Where each finger's metal block leaves the palm of a prosthetic hand, splashes must not follow it in to the motor. Please design the seal.

Seen from above, the block is 13.6 mm wide. It has a flat front with square corners, 10.6 mm in front of the knuckle axis. Straight sides run back to 5.4 mm behind that axis and end in a half circle of 6.8 mm radius. The block does not move once fitted.

Two printed plastic shells close round it from front and back. They leave a groove 0.8 mm wide round the block and 2.3 mm high. The groove's outer front corners are rounded to 1.6 mm, which narrows it to 0.47 mm at the block's square corners. Printed walls vary by a tenth or two, and the shells must close with light screws. The seal has to stay with the block when the shells are off. Temperature is -25 to +50 °C. 480 a year.

A solid rubber ring could be cut from sheet too, but would push hard on printed walls. Closed-cell foam takes up their variation at a low force, and a flat ring can be laser-cut from sheet without tooling.

The ring is 1.2 mm wide, except at its front corners. In the 0.8 mm groove it is squeezed by a third, so a wall that is 0.2 mm out still leaves it compressed. It is 1.5 mm thick, less than the groove's 2.3 mm, which gives the foam room to spread along the block instead of holding the shells apart.

The inside follows the block exactly, with its square front corners and round back, since any gap there would be a leak. The outer front corners are rounded to 2.0 mm, so that the closing shells do not catch them. That leaves the ring 0.87 mm wide there, which the groove's 0.47 mm squeezes by nearly half. Where the front and side walls are both 0.2 mm out, the groove's corner opens to 0.75 mm, and the ring stays compressed by 0.12 mm. A rounding of 2.4 mm, twice the ring's width, would leave only 0.70 mm of foam and so a gap of 0.05 mm. The ring is bonded to the block.

CAD program (build123d, mm):

```python
"""Knuckle collar."""

import math
from collections import namedtuple
from build123d import *

LINK_AT = (-7.2, -6.6)
BLOCK_HALF = 6.8
WEB_FRONT = -10.6
COLLAR_THICK = 1.5
COLLAR_WALL = 1.2
COLLAR_CORNER = 2.0  # 2.4 would leave a gap where the groove's front and side walls are both 0.2 out
Drive = namedtuple("Drive", "module teeth sector worm_d thread_half shoulder bush shim slot nose motor_d motor_length gearhead backlash")
DRIVE_13 = Drive(0.7, 24, (-6, 1), 8.4, 3.7, -5, (10, 6), (5, 10), 2, 11, 13, 41, 100, 0.1)  # a 21 mm motor, a 17 mm gearhead and a 3 mm encoder


def profile(points):
    """A face through points: (u, v) is a corner, (u, v, r) a rounded one, ((u, v), (u, v)) an arc through the first to the second."""
    edges, at = [], points[0][:2]
    for p in [*points[1:], points[0]]:
        if isinstance(p[0], tuple):
            edges.append(Edge.make_three_point_arc(at, *p))
            at = p[1]
        elif math.dist(at, p[:2]) > 1e-6:
            edges.append(Edge.make_line(at, p[:2]))
            at = p[:2]
    face = Face(Wire(edges))
    for u, v, r in (p for p in points if len(p) == 3):
        face = face.fillet_2d(r, [face.vertices().sort_by_distance((u, v, 0))[0]])
    return face if face.normal_at().Z > 0 else -face


def centre_distance(drive):
    return (drive.module * drive.teeth + drive.worm_d) / 2


WORM_Y = LINK_AT[0] + centre_distance(DRIVE_13)


def block_plan(more=0.0, front=WEB_FRONT, corner=0.0):
    """A knuckle block from above, grown by so much."""
    half, rounded = BLOCK_HALF + more, [corner] if corner else []
    return profile([(-half, front - more, *rounded), (half, front - more, *rounded), (half, WORM_Y), ((0, WORM_Y + half), (-half, WORM_Y))])


with BuildPart() as part:
    with BuildSketch():
        add(block_plan(COLLAR_WALL, corner=COLLAR_CORNER))
        add(block_plan(), mode=Mode.SUBTRACT)
    extrude(amount=COLLAR_THICK)

result = part.part
```
